- Connects a chain bracket to the mast of a stacker, so that bracket and cylinder can be taken out together.
- Datum: the bracket's underside is z = 0, the mast's centreline x = 0.
- Behind: the bracket, a 25 mm steel plate from z = 0 to 25, is welded on.
- In front: a flat, bare steel tie plate, 12 mm thick, from z = -50 to 130. M12 x 25 screws come through it at x = ±30 and ±90, z = -20 and 80. Nobody can reach behind to hold a nut.
- A cable passes through the tie in a 16 mm hole at x = 131, z = -28, which must stay open.
- Load: the chains pull up with 14.7 kN, 37.5 mm behind the tie's face.
- 200 a year.

With no access from behind, the flange has to hold the threads itself. It is 12 mm S355: the screws have 13 mm left after the tie, so they fill its full thickness, one diameter of thread.

It measures 220 x 138 mm with 10 mm corners, and ends 13 mm short of the cable's hole. All eight threads are drilled and tapped after the bracket has been welded on, so that weld shrinkage doesn't move them.

The pull tries to peel off the lower edge: 14.7 kN x 37.5 mm = 551 N m. Over the 100 mm between the rows this is 5.5 kN, or 1.4 kN for each lower screw. It bends the flange below the bracket with 5.5 kN x 20 mm / 5,280 mm³ = 21 MPa.

The upward pull itself is held by friction between the clamped faces, so the front stays unpainted.

The model, in CadQuery:

```python
"""Yoke flange. The yoke, which is the chains' bracket, is welded to it, above and below. Two rows of screws clamp it to the mast's tie, bare steel on bare steel.

Heights are the truck's own: the bracket's underside, z = 0 in the brief, is at z = 1400 here. The face on the tie is y = 0.
"""

import cadquery as cq


def grid(xs, ys):
    return [(x, y) for x in xs for y in ys]


YOKE_FLANGE, YOKE_FLANGE_T, YOKE_SCREWS = (-110, 110, 1362, 1500), 12, grid((-90, -30, 30, 90), (1380, 1480))  # the rated load adds 1.4 kN to each lower screw

x0, x1, z0, z1 = YOKE_FLANGE

holes = cq.Workplane("XZ").pushPoints(YOKE_SCREWS).circle(12 / 2).extrude(-YOKE_FLANGE_T)

plate = (
    cq.Workplane("XZ")
    .center((x0 + x1) / 2, (z0 + z1) / 2)
    .rect(x1 - x0, z1 - z0)
    .extrude(-YOKE_FLANGE_T)
    .edges("|Y")
    .fillet(10)
    .cut(holes)
)

result = plate
```
